Two opposed jaws of a charging robot grip a plastic gun, and each needs a lining that fits it. The gun has a waist of Ø57 and 38 mm long between collars of Ø63. A ridge 18 mm wide stands out on one side, at right angles to the jaws' travel, up to 35 mm from the axis beside the waist. Closed, each jaw's flat face is 36 mm from the gun's axis; it is 32 mm wide and offers two M4 screws, 18 mm apart across its width and level with the waist's middle, that reach 8 mm beyond it. Each jaw opens by 12 mm, and the gun must then pass freely. The grip is 140 N, unplugging may pull as hard, and the gun must not turn. Outdoor use; 100 a year.

Friction alone should not hold the gun, so the lining locks into its shape. It is 36 mm long and drops into the waist with 1 mm free at each end. A pull of 140 N then bears on the collars at about 0.5 MPa.

The seat is Ø57 and wraps about 105° of the gun. Beyond it the flanks slope away, so that after 12 mm of opening they clear the Ø63 collar by 5 mm. Toes reach out to 42 mm on both sides and stop 0.25 mm from the ridge, which keeps the gun from turning. With a toe at each side, one shape serves both jaws.

Acetal is kind to the gun's plastic and takes a thread. The tapped holes run through to the seat, but the screws end just short of the gun. The piece is milled from a block, and 1 mm chamfers lead the seat into the waist.

The model, in build123d:

```python
"""Jaw liner."""

from functools import cache
from build123d import *

J6_FACE = 335
FLANGE_T = 15
SENSOR_L = 25
CARRIER_Z = J6_FACE + FLANGE_T + SENSOR_L
CARRIER_T = 10
GUN_Z = 474
GUN_WAIST = (57, 12, 50)
RIDGE_W = 18
GRIPPER_SIZE = (32, 76, 57)
FINGER_Y = 36
FINGER_L = 20
JAW_W = 32
LINER_W = 84
LINER_L = 36
LINER_EDGE = 1
GRIPPER_Z = CARRIER_Z + CARRIER_T
FINGER_Z = GRIPPER_Z + GRIPPER_SIZE[2]
LINER_Z = GUN_Z + (GUN_WAIST[1] + GUN_WAIST[2]) / 2


def half_section(*corners):
    """A half section to revolve about Z, from corners (diameter, z) or (diameter, z, chamfer)."""
    spots = [Vector(c[0] / 2, c[1]) for c in corners]
    points = []
    for k, corner in enumerate(corners):
        if len(corner) > 2:
            points += [spots[k] + (spots[n % len(spots)] - spots[k]).normalized() * corner[2] for n in (k - 1, k + 1)]
        else:
            points.append(spots[k])
    with BuildSketch(Plane.XZ) as half:
        Polygon(*points, align=None)
    return half.sketch


def cut_hole(places, *steps):
    """Cuts a hole of steps (diameter, depth) below each place."""
    cutter = Solid.revolve(half_section((0, 0), *((d, -depth) for d, depth in steps), (0, -steps[-1][1])).face(), 360, Axis.Z)
    with Locations(*places):
        add(cutter, mode=Mode.SUBTRACT)


def drill(places, d, depth):
    cut_hole(places, (d, 0), (d, depth))


JAW_HOLES = [(x, FINGER_Z + FINGER_L / 2) for x in (-7, 7)] + [(x, LINER_Z) for x in (-9, 9)]


def across(points, y, side):
    """Places (x, z) on a face at y, their z pointing to that side."""
    return [Pos(x, y, z) * Rot(-90 * side, 0, 0) for x, z in points]


@cache
def make_jaw_liner():
    """It lies in the gun's waist, and its toe beside the ridge keeps the gun from turning.
    Z is the gun's axis, with z = 0 at the robot's wrist joint and the waist's middle at z = 505; the jaw's face is at y = 36."""
    toe, seat, low, high = RIDGE_W / 2 + 0.25, GUN_WAIST[0], LINER_Z - LINER_L / 2, LINER_Z + LINER_L / 2
    with BuildPart() as liner:
        with BuildSketch(Plane.XY.offset(LINER_Z)):
            Polygon((0, 18), (22, 18), (30, toe), (LINER_W / 2, toe), (LINER_W / 2, toe + 5), (JAW_W / 2, FINGER_Y), (0, FINGER_Y), align=None)
            mirror(about=Plane.YZ)
        extrude(amount=LINER_L / 2, both=True)
        revolve(half_section((0, low), (seat + 2 * LINER_EDGE, low), (seat, low + LINER_EDGE), (seat, high - LINER_EDGE), (seat + 2 * LINER_EDGE, high), (0, high)),
                Axis.Z, mode=Mode.SUBTRACT)
        drill(across(JAW_HOLES[2:], FINGER_Y, 1), 4, 12)
    return liner.part


result = make_jaw_liner()
```
